- Brings a gauge's supply or earth from its circuit board out through the case to an M4 eyelet.
- Datum: top of the board; minus is outwards.
- Board: 1.6 thick, hole Ø4.3, copper pad Ø9.5 on top.
- Then a 3 mm bush or spacer, its bore Ø4.2 at least, and the 0.8 case floor, which ends at −5.4.
- Outside, in order: a 1 mm insulating washer (supply only), a 3.5 round nut that clamps the board to the case, a 0.9 spring washer, a 3.2 hexagon nut, and eyelets up to 2 mm thick in all. All threads M4.
- It must not turn when the nuts are tightened.
- Windings begin 4.8 above the datum.
- Current: under 0.2 A.
- Two in each gauge, so 100,000 a year.

The job is a bolt that conducts and takes solder, so it is brass C260, cold headed, with its M4 thread rolled on a 3.55 mm blank.

The hardware on the supply side ends at −14.0, and eyelets bring that to −16. A length of 19 leaves 3 mm of thread beyond the nut. The earth side has no insulating washer and 1 mm more to spare, so one length serves both.

A knurled neck, nominally Ø4.3 and 1.4 long, presses into the board and resists the nuts' torque. It is shorter than the board is thick, so the head seats fully. The head is Ø7 × 1.6. That leaves a 1.25 mm ring of the pad for solder all round, and 3.2 mm to the windings. The thread stops short of the neck, so the knurl stays whole, and its Ø4 passes the Ø4.2 bush freely.

CAD program (OpenSCAD, mm):

```openscad
// Terminal post. Its knurl in the board keeps it from turning with the nuts.

$fn = 96;

M4 = 4;  // thread
M4_PITCH = 0.7;
M4_BLANK = 3.55;  // the wire that it is rolled on
KNURL_GRIP = 0.015;  // a knurled seat is drawn without the crests that stand 0.05 to 0.1 proud of it
POST_L = 19;
POST_HEAD_D = 7;
POST_HEAD_H = 1.6;
POST_NECK_H = 1.4;
BOARD_HOLE = 4.3;

// Points of an arc about c, from angle a0 to a1
function arc(c, r, a0, a1, n = 16) =
    [for (i = [0:n]) let (a = a0 + (a1 - a0) * i / n) c + r * [cos(a), sin(a)]];

// An M4 bolt with a knurled neck and a plain head, which bears at z = 0
module terminal_post() {
    r = M4_BLANK / 2;
    neck = (BOARD_HOLE + KNURL_GRIP) / 2;
    end = -POST_NECK_H - 1.5 * M4_PITCH;

    rotate_extrude()
        polygon([
            [0, -POST_L],
            [r - 0.2, -POST_L],
            [M4 / 2, 0.6 - POST_L],
            [M4 / 2, end],
            [r, end],
            [r, -POST_NECK_H - 0.3],
            [neck, -POST_NECK_H],
            [neck, 0],
            each arc([POST_HEAD_D / 2 - 0.3, 0.3], 0.3, -90, 0),
            each arc([POST_HEAD_D / 2 - 0.5, POST_HEAD_H - 0.5], 0.5, 0, 90),
            [0, POST_HEAD_H]
        ]);
}

terminal_post();
```
